Between a robot's tool plate and the housing behind it there is a gap of 0.8 mm that must keep out dust and splashes. The gap bypasses a force sensor, so whatever fills it must take less than 2% of an axial load; the sensor's own stiffness is about 100 kN/mm. The housing ends in a flat ring from Ø59 to Ø63, with its inner edge broken 0.3. The plate is Ø63 and has a centring step, Ø59.4 and 0.5 high, that points into the gap. Movement under load is a few hundredths of a millimetre at most. 2,000 a year, used indoors.

The filler has to press on both faces and yet be far softer than the sensor. A flat silicone ring does both.

It is 1 mm thick, so the gap squeezes it by a fifth, and small movements don't open it. Its bore is 59.4 mm, to sit on the plate's step during assembly. Outside it is Ø62.6, just inside the housing's edge.

That gives 307 mm² of rubber. With a modulus of about 2 MPa and squeezed to 0.8 mm, its stiffness is 2 × 307 / 0.8 = 0.8 kN/mm, or 0.8% of the sensor's. Friction at its faces may treble that to 2.3%, which is too much. So the ring must be moulded in a softer silicone, 30 Shore A, with a modulus of about 1.2 MPa: that makes 0.46 kN/mm, and 1.4% of the sensor's when trebled. The squeeze adds a steady force, which the sensor can zero.

Compression moulding gives the ring without a joint that could leak.

The model, in CadQuery:

```python
"""Sensor seal."""

import cadquery as cq

TOOL_D = 63
FLEXURE_D = 59
SEAL_SPIGOT = (FLEXURE_D + 0.4, 0.5)  # centres the sensor's seal

result = (
    cq.Workplane("XY")
    .circle((TOOL_D - 0.4) / 2)
    .circle(SEAL_SPIGOT[0] / 2)
    .extrude(1)
)
```
